We need 100 of these a year, two to a drone. The part hangs a radio aerial under a round arm tube of 28 mm diameter. In flight the aerial points straight down from the tube; for transport it folds 90° to lie along the tube toward the hub, and it must stay wherever it is put.

The aerial weighs 14 g. Its lug is 6 mm thick with a rounded end of 5 mm radius and a hole for an M3 bolt across the tube. Its body, 16 mm in diameter, starts 12 mm from that hole and ends at 68 mm. A sprung washer beside the lug takes 0.6 mm when pressed and gives the friction.

The aerial's lead enters the tube through a 5 mm hole in its underside, centred 16 mm outboard of the mount's middle; keep it open. Apart from the bolt and its washer, keep metal away from the aerial. Outdoors, with vibration.

A ring round the tube with a fork below it does the job in one piece. PA12 is clear to radio and tough enough for the fork's cheeks, and sintering makes ring and fork together without a mould.

The ring is 34 mm outside and 14 wide. Its 28.4 mm bore leaves 0.2 mm all round for glue, with a lead-in at one end for sliding it along the tube.

The pivot lies 23 mm below the tube's axis. Folded, the aerial's 8 mm radius then passes 23 - 14 - 8 = 1 mm under the tube. The fork's gap is 6.6 mm for lug and washer, between cheeks of 3.4 mm, so an M3 x 20 bolt passes the 13.4 mm and leaves thread for a lock nut.

The fork has a back and a floor, each 5 mm from the pivot. One flat side of the lug meets the back when the aerial hangs, and the other meets the floor when it lies, so both positions have a stop. The fork reaches 8 mm from the middle and stays clear of the lead's hole.

The part in CadQuery (millimetres):

```python
"""Aerial mount."""

import cadquery as cq

LEAD = 0.4  # lead-in of seats and sockets
PRINT_PLAY = 0.4  # of a sintered piece on or in its tube: it slides there as printed, and keeps its glue
WAVE_GAP = 0.6
KNUCKLE_R, TANG_T, CHEEK_R, CHEEK_T, TANG_L = 5, 6, 8, 3.4, 12
CLEVIS_W = TANG_T + WAVE_GAP + 2 * CHEEK_T
AERIAL_DROP = 23
RING_D = 34
RING_W = 14
ARM_D = 28


def clevis(low):
    """Two cheeks, a floor and a back, built upside down about the pivot: the aerial's lug meets the back when it hangs and the floor when it lies."""
    fork = (
        cq.Workplane("XZ")
        .moveTo(-CHEEK_R, low)
        .lineTo(CHEEK_R, low)
        .lineTo(CHEEK_R, 0)
        .tangentArcPoint((0, CHEEK_R), relative=False)
        .lineTo(-CHEEK_R, CHEEK_R)
        .close()
        .extrude(CLEVIS_W / 2, both=True)
    )
    slot = (
        cq.Workplane("XY")
        .box(
            KNUCKLE_R + TANG_L,
            CLEVIS_W - 2 * CHEEK_T,
            KNUCKLE_R + TANG_L,
            centered=(False, True, False),
        )
        .translate((-KNUCKLE_R, 0, -KNUCKLE_R))
    )
    pin = cq.Workplane("XZ").circle(3.2 / 2).extrude(CLEVIS_W, both=True)
    return fork.cut(slot).cut(pin)


def make_aerial_mount():
    fork = (
        clevis(-AERIAL_DROP / 2)
        .rotate((0, 0, 0), (0, 1, 0), 180)
        .translate((0, 0, -AERIAL_DROP))
    )
    bore_r = (ARM_D + PRINT_PLAY) / 2
    bore = cq.Workplane("YZ").circle(bore_r).extrude(RING_W, both=True)
    lead_in = cq.Workplane(
        obj=cq.Solid.makeCone(
            bore_r + LEAD,
            bore_r,
            LEAD,
            pnt=cq.Vector(RING_W / 2, 0, 0),
            dir=cq.Vector(-1, 0, 0),
        )
    )
    return (
        cq.Workplane("YZ")
        .circle(RING_D / 2)
        .extrude(RING_W / 2, both=True)
        .union(fork)
        .cut(bore)
        .cut(lead_in)
    )


result = make_aerial_mount()
```
